Under the nose of our robot vacuum a small wheel swivels freely; this part carries it. Heights are from the floor, other sizes from the swivel axis.

The chassis has a round well with a 47 mm bore, open below, with its flat roof at 35 mm. The roof takes the weight and the part turns against it. A steel stem, 5 mm thick with a knurled foot, comes down through the roof to 28 mm and is held by a clip above.

The wheel is 26 mm across and 22 wide. It turns on a steel pin of 2.5 by 30 mm, whose centre is 13 mm high and trails the swivel axis by 8 mm.

Half of the 4 kg robot, 20 N, can rest on the wheel. Hair and grit get in, so the wheel should come out for cleaning. Stay at least 5 mm off the floor. 50,000 a year.

Nylon suits a part that must turn against the roof, grip a pressed stem and let a pin snap in and out. It is injection moulded as a hollow dome, 44.4 mm across with 1.8 mm walls, which leaves about 1.3 mm all round in the well. The round outside keeps the same gap at every swivel angle.

The wheel's room is 22.8 mm wide at its foot, which leaves 0.2 to 0.4 a side, with 0.8 mm above the wheel, and is open below and behind. The pin lies in a web 5.4 mm thick. It snaps up past a 2.1 mm neck into a 2.55 mm seat, so wheel and pin pull out downward.

A boss 9.4 mm across rises to 34.95 mm and bears on the roof. The trailing wheel puts 20 x 8 = 160 N mm on the stem. Its 7 mm seat, bored 4.96 mm for the press fit, takes that as a couple of about 34 N. The dome ends 7 mm above the floor.

The part in build123d (millimetres):

```python
"""Caster fork."""

from build123d import *

DRAFT = 0.6
PRESS = 0.04
CASTER_WELL = 23.5
CASTER_TRAIL = 8
CASTER_D = 26
CASTER_W = 22
FORK_TOP = 30
CASTER_ROOF = 35
STEM_D = 5


def rect(x0, x1, y0, y1, r=0):
    with BuildSketch() as sketch:
        with Locations(((x0 + x1) / 2, (y0 + y1) / 2)):
            Rectangle(abs(x1 - x0), abs(y1 - y0))
        if r:
            fillet(sketch.vertices(), r)
    return sketch.sketch


def oblong(w, h, r=0, at=(0, 0)):
    return rect(at[0] - w / 2, at[0] + w / 2, at[1] - h / 2, at[1] + h / 2, r)


def disc(d, *places):
    with BuildSketch() as sketch:
        with Locations(*(places or [(0, 0)])):
            Circle(d / 2)
    return sketch.sketch


def outline(*points, r=0):
    area = sum(a[0] * b[1] - a[1] * b[0] for a, b in zip(points, points[1:] + points[:1]))
    with BuildSketch() as sketch:
        Polygon(*(points if area > 0 else points[::-1]), align=None)
        if r:
            fillet(sketch.vertices(), r)
    return sketch.sketch


def both(sketch):
    """A sketch and its mirror image across x = 0."""
    return sketch + sketch.mirror(Plane.YZ)


def pad(profile, z0, z1, draft=DRAFT, on=Plane.XY, mode=Mode.ADD):
    """Extrudes a sketch from z0 to z1; it narrows on the way by the draft."""
    plane, way, solids = on.offset(z0), on.z_dir * (z1 - z0), []
    for face in profile.faces():
        solid = Solid.extrude(plane * face, way)
        if draft:
            sides = [f for f in solid.faces() if abs(f.normal_at().dot(on.z_dir)) < 0.5]
            solid = solid.draft(sides, Plane(plane.origin, z_dir=way), draft)
        solids.append(solid)
    add(solids, mode=mode)


def pocket(profile, z0, z1, draft=DRAFT, on=Plane.XY):
    pad(profile, z0, z1, draft, on, Mode.SUBTRACT)


def pierce(profile, z0, z1, on=Plane.XY):
    pad(profile, z0, z1, 0, on, Mode.SUBTRACT)


def turned(*section, mode=Mode.ADD, start=0, arc=360, place=Location()):
    """Revolves a section of (radius, height) points about z."""
    face = (Plane.XZ * outline(*section)).faces()[0].rotate(Axis.Z, start)
    add(place * Solid.revolve(face, arc, Axis.Z), mode=mode)


r, half, axle = CASTER_WELL - 1.3, CASTER_W / 2 + 0.4, CASTER_D / 2
room = lambda grow: rect(-half - grow, half + grow, -30, axle - CASTER_TRAIL + 1.2 + grow)
dome = lambda d: [(0, 7 + d), (10, 7 + d), (16.5 - d / 2, 9.5 + d * 0.9), (r - 1.2 - d * 0.9, 14 + d / 2), (r - 0.2 - d, 19), (r - d, FORK_TOP), (0, FORK_TOP)]
with BuildPart() as fork:
    turned(*dome(0))
    with BuildPart(mode=Mode.SUBTRACT):
        turned(*dome(1.8))
        pocket(room(1.8) + oblong(2 * r + 2, 5.4, at=(0, -CASTER_TRAIL)), 5, FORK_TOP - 1.5)
    pocket(room(0), 7, CASTER_D + 0.8)
    pocket(rect(-half + 0.3, half - 0.3, -30, 4.5), FORK_TOP, FORK_TOP - 1.5)
    pierce(rect(-half - 2, half + 2, -30, -15), FORK_TOP - 1.5, FORK_TOP)
    pad(disc(9.4), CASTER_D + 1, CASTER_ROOF - 0.05)
    pierce(disc(STEM_D - PRESS), CASTER_D + 2, CASTER_ROOF)
    jaws = both(outline((0, 0), (1.05, 0), (1.05, -1), (1.5, -7), (0, -7))) + disc(2.55)  # the axle snaps past them
    pierce(Pos(-CASTER_TRAIL, axle) * jaws, -15.2, 15.2, Plane.YZ)
    pierce(both(rect(5.4, 6.6, 8, 22)), 7, 7.5)

result = fork.part
```
